This is the body-side half of a toy tank's driven wheel. The datum is the track's middle plane, on the axle.

- **Axle:** 3 mm steel, right through this half and knurled where it is pressed in. It drives with up to 47 mN m at stall.
- **Body:** a bearing pad 9.9 mm inward of the datum. The floor is 18.3 mm below the axle.
- **Track:** rubber, 8.8 mm wide, its inner face at 16.7 mm radius. It has 32 cross lugs a turn, 1.2 mm thick, arched from nothing at the edges to 1.5 mm high in the middle.
- **Outer half:** meets this one at the datum with an open mouth of 27.8 mm. Two opposite wedge keys in the mouth are 1.2 mm wide at the datum and 3.2 mm wide 2.9 mm further out.

Styling wants a fine toothed rim on the body side. We build 100,000 tanks a year with two of these each.

At stall the track pulls with 47 / 17.3 = 2.7 N, which moulded ABS teeth share easily. The drum is hollowed from 16.1 mm radius near the flange to 15.2 mm at the datum, so the lugs' arch centres the track. Because the half ends there, it draws straight from the mould.

The 32 teeth run 5 mm from flange to datum. They taper from 1.3 to 0.8 mm and end at 16.6 mm radius, 0.1 mm under the track's face. The flange reaches 17.7 mm: 1 mm above that face, and 0.6 mm off the floor.

The hub's bore is 2.97 mm over a length of 9.7 mm, for a press fit. The hub ends 0.2 mm from the body's pad. A 27.5 mm spigot enters the outer half by 2 mm, with two tapered notches for its keys. A 1.8 mm disc joins hub and drum. The 90 serrations on the inner rim are decoration.

The model, in CadQuery:

```python
"""Inner sprocket. It turns about z, which runs outward from the tank's centre plane: the datum, the track's middle plane, is at z = TRACK_X."""

import math
import cadquery as cq

TRACK_X = 40.6
DRUM_R = 15.2
FLANGE_R = 17.7
MOUTH_R = 13.9
SERRATED_R = 17.1
SERRATIONS = 90
GROOVE_R, GROOVE_W = 16.1, 6.6  # the drums are hollowed to the arch of the track's lugs
TEETH, TOOTH_R, TOOTH_W = 32, 16.6, (1.3, 0.8)  # a sprocket's teeth, and their width at foot and tip
HUB_X = 30.9
SERRATED_X = 32.2
CHANNEL_X = (35.6, 45.9)
HUB_D, SPOKE_X, DISC_T, SPIGOT_T, SPIGOT_H = 6, 43.5, 1.8, 1.1, 2
AXLE_D = 3
PLAY = 0.15
LEAD_IN = 0.3
PIN_PRESS = 0.015


def drum_line(flange):
    """Half the hollow drum as (r, z), from the wheel's split to one of its flanges."""
    edge = TRACK_X + math.copysign(GROOVE_W / 2, flange - TRACK_X)
    depth = GROOVE_R - DRUM_R
    radius = (depth**2 + (GROOVE_W / 2) ** 2) / (2 * depth)
    half_angle = math.asin((edge - TRACK_X) / radius) / 2
    middle = (DRUM_R + radius * (1 - math.cos(half_angle)), TRACK_X + radius * math.sin(half_angle))
    return (
        cq.Workplane("XZ")
        .moveTo(DRUM_R, TRACK_X)
        .threePointArc(middle, (GROOVE_R, edge))
        .lineTo(GROOVE_R + 0.03, flange)
    )


def wheel_keys(inner):
    """Two wedges that turn one half of a wheel into line with the other as they close, from the radius inner outward"""
    key = (
        cq.Workplane("YZ")
        .polyline([(-1.6, SPOKE_X), (1.6, SPOKE_X), (0.6, TRACK_X), (-0.6, TRACK_X)])
        .close()
        .extrude(MOUTH_R + 0.5 - inner)
    )
    return key.translate((inner, 0, 0)).union(key.translate((-MOUTH_R - 0.5, 0, 0)))


def make_inner_wheel():
    face, r, spigot, top = CHANNEL_X[0], AXLE_D / 2 - PIN_PRESS, MOUTH_R - PLAY, TRACK_X + SPIGOT_H
    ring = SERRATED_R - 1.8
    roots = [(ring, face - DISC_T), (HUB_D / 2 + 0.05, face - DISC_T), (HUB_D / 2 + 0.06, face), (spigot - SPIGOT_T, face)]  # where drum, hub and serrated ring stand on the disc

    turn = 2 * math.pi / SERRATIONS
    serrations = (
        cq.Workplane("XY", origin=(0, 0, SERRATED_X))
        .polyline([
            (radius * math.cos((k + f) * turn), radius * math.sin((k + f) * turn))
            for k in range(SERRATIONS)
            for f, radius in ((-0.2, SERRATED_R), (0.2, SERRATED_R), (0.5, SERRATED_R - 0.5))
        ])
        .close()
        .circle(ring + 0.15)
        .extrude(2.5)
    )

    wheel = (
        drum_line(face)
        .polyline([
            (FLANGE_R, face), (FLANGE_R, face - 0.9), (ring + 0.3, face - 0.9),
            (ring + 0.3, SERRATED_X), (ring, SERRATED_X), *roots[:2],
            (HUB_D / 2, HUB_X), (r + LEAD_IN, HUB_X), (r, HUB_X + LEAD_IN), (r, TRACK_X),
            (HUB_D / 2, TRACK_X), *roots[2:],
            (spigot - SPIGOT_T + 0.1, top), (spigot - LEAD_IN, top), (spigot, top - LEAD_IN), (spigot, TRACK_X),
        ], includeCurrent=True)
        .close()
        .revolve(360, (0, 0, 0), (0, 1, 0))
        .edges("%CIRCLE")
        .filter(lambda e: any(math.dist((e.radius(), e.Center().z), root) < 0.005 for root in roots))
        .fillet(DISC_T / 2)
    )
    return wheel.union(serrations).cut(wheel_keys(MOUTH_R - 2))


half = make_inner_wheel()
flange = CHANNEL_X[0]

foot, tip = TOOTH_W
tooth = (
    cq.Workplane("XY")
    .polyline([(DRUM_R - 0.3, -foot / 2), (TOOTH_R, -tip / 2), (TOOTH_R, tip / 2), (DRUM_R - 0.3, foot / 2)])
    .close()
    .extrude(TRACK_X - flange, taper=0.55)
    .val()
)
teeth = (
    cq.Workplane("XY", origin=(0, 0, flange))
    .polarArray(0, 180 / TEETH, 360, TEETH)
    .eachpoint(lambda loc: tooth.moved(loc), True)
)

result = half.union(teeth)
```
